When a seabed crawler slides onto a stone, this plate takes the whole weight, 750 N, at its middle. It closes the middle of the underside between two upright side members, each 8 mm thick, whose lower edges it lies against. From the plate's centre, the members' middles are at ±248 mm across the machine, with M4 threads in their edges at ±24 and ±72 mm along it. A sealed housing stands on the plate on two feet, with M5 bolts at ±165 mm across and ±62.5 mm along; its round ends come down to 13 mm above the plate. Water and sand must run out when the crawler is lifted from the sea. Two are needed a year.

A stone at mid-span gives 750 N × 496 mm / 4 = 93 N m. A flat 3 mm sheet 176 mm wide would see about 350 MPa and yield. Bending up a flange along each long edge, 22 mm high over the outside, raises the section modulus to about 810 mm³ at the drain holes, and the stress falls to 115 MPa. 5052-H32 yields at about 190 and stands sea water.

The flanges are 480 mm long and stop 4 mm short of the side members, so the flat ends can pass under them. An upward push then bears on the members' edges and doesn't pull on the screws. The plate sags about 4 mm under the stone, 2 as a beam and 2 as the sheet dishes between its flanges, well short of the housing. Over a tip 20 mm wide the sheet itself sees about 160 MPa; a sharper stone may dent it. Under one edge, mostly one flange carries: about 230 MPa, so it would bend there. Ten 10 mm holes drain it. It is laser cut, bent twice and black anodised, with its edges broken by 0.3 mm. The faces under its screw heads are masked and stay bare, so that the crawler's zinc anodes protect the plate too.

The part in CadQuery (millimetres):

```python
"""Belly plate. A channel between the side members; its flat ends lie under them."""

import cadquery as cq


def row(count, pitch, middle=0):
    return [middle + (k - (count - 1) / 2) * pitch for k in range(count)]


def both(*values):
    return [side * v for v in values for side in (-1, 1)]


CLEAR = {3: 3.4, 4: 4.5, 5: 5.5, 6: 6.6, 8: 9}
EDGE_BREAK = 0.3
TUBE = 25
RECESS = 100  # with TUBE, places the bolts of the housing's feet along the machine
MID_Y = (RECESS + TUBE) / 2
SHEET = 3  # thickness of the plate
SIDE_X, SIDE_T = 252, 8
BELLY_L = 176
BELLY_SCREWS = row(4, 48)
BELLY_FLANGE = (480, 22)
BELLY_DRAIN, BELLY_DRAINS = 10, [(x, y) for x in row(5, 110) for y in both(45)]
BRACKET_BOLT_X = 165


def drill(points, diameter):
    """Pins that cut holes through the sheet at each point."""
    return cq.Workplane("XY").pushPoints(points).circle(diameter / 2).extrude(SHEET)


def trough(length, width, base, top, radius):
    """A block from base to top, its long lower edges rounded."""
    return (
        cq.Workplane("XY", origin=(0, 0, base))
        .box(length, width, top - base, centered=(True, True, False))
        .edges("|X and <Z")
        .fillet(radius)
    )


(length, height), end = BELLY_FLANGE, SIDE_X + SIDE_T / 4


def is_cut_edge(edge):
    """Where the two faces of the bent sheet meet its rim."""
    z, full_length = edge.Center().z, edge.Length() > length - 0.01
    if z > height - 0.01:
        return full_length  # along the tops of the legs, not across them
    # neither the lines of the bends nor the edges through the thickness
    return not full_length and abs(z - SHEET / 2) > 0.01


plate = trough(2 * end, BELLY_L, 0, height, 2 * SHEET).cut(
    trough(2 * end, BELLY_L - 2 * SHEET, SHEET, height, SHEET)
)
plate = plate.cut(
    cq.Workplane("XY")
    .rarray(2 * end, BELLY_L, 2, 2)
    .box(2 * end - length, 6 * SHEET, 3 * height)
)
plate = plate.cut(drill(BELLY_DRAINS, BELLY_DRAIN))
plate = plate.edges().filter(is_cut_edge).chamfer(EDGE_BREAK)  # brushed on the blank
plate = plate.cut(drill([(x, y) for x in both(SIDE_X - SIDE_T / 2) for y in BELLY_SCREWS], CLEAR[4]))
plate = plate.cut(drill([(x, y) for x in both(BRACKET_BOLT_X) for y in both(MID_Y)], CLEAR[5]))

result = plate
```
